About a third of the way up a leaning hunting ladder, a telescopic strut reaches level to the tree so that the ladder does not bow or sway. This is its outer half. It hinges on a 1/4 in pin between two tabs 23.5 mm apart, and the rung's underside is 26 mm from that pin's axis. An 18 mm square bar, 1,230 mm long, slides inside; it has six 7 mm holes, 37.5 mm apart, the nearest 122 mm from its inner end. A second 1/4 in pin through both parts fixes the length. The customer wants at least 350 mm of adjustment in fine steps, with 130 mm or more of the bar still inside at full length. A climber presses the strut with about 280 N. It is left out in the weather, and the yearly number is 10,000.

Stock 22 mm square S355 tube with a 1.5 mm wall has a 19 mm bore, 1 mm over the bar, and stands between the tabs with 1.5 mm to spare. The 280 N is small for it, so the fit decides the size.

The hinge hole is 14 mm from the end. The tube's corners then swing at 18 mm from the pin and clear the rung, 26 mm away.

Eight length holes run from 195 to 545 mm at 50 mm pitch. Against the bar's 37.5 mm pitch they work like a vernier: the difference is 12.5 mm, and that is the step over most of the travel, with wider steps near full length. One even row of holes at 12.5 mm would leave only 5.5 mm of metal between them. The travel is 400 mm, and the 570 mm length keeps 147 mm of the bar inside at full reach. The tube is sawn, drilled in a jig and powder coated.

The model, in FreeCAD:

```python
"""Stabilizer tube."""

import FreeCAD as App
import Part
from FreeCAD import Vector

MEDIUM = 22
WALL = 1.5
CORNER = 3
HOLE = 7  # clearance for 1/4 in bolts and pins
OUTER_L, OUTER_TAIL, OUTER_PIN, OUTER_PITCH = 570, 14, 545, 50
OUTER_HOLES = [(0, OUTER_TAIL)] + [(0, OUTER_PIN - k * OUTER_PITCH) for k in range(8)]


def straight(width, corner, length):
    """A length of square stock along z."""
    box = Part.makeBox(width, width, length, Vector(-width / 2, -width / 2, 0))
    upright = [e for e in box.Edges if e.BoundBox.ZLength > length / 2]
    return box.makeFillet(corner, upright)


def drill(holes):
    """Bolt holes through both walls."""
    return Part.makeCompound([
        Part.makeCylinder(HOLE / 2, 2 * MEDIUM, Vector(-MEDIUM, y, z), Vector(1, 0, 0))
        for y, z in holes
    ])


tube = (
    straight(MEDIUM, CORNER, OUTER_L)
    .cut(straight(MEDIUM - 2 * WALL, CORNER - WALL, OUTER_L))
    .cut(drill(OUTER_HOLES))
)

result = tube
Part.show(result)
```
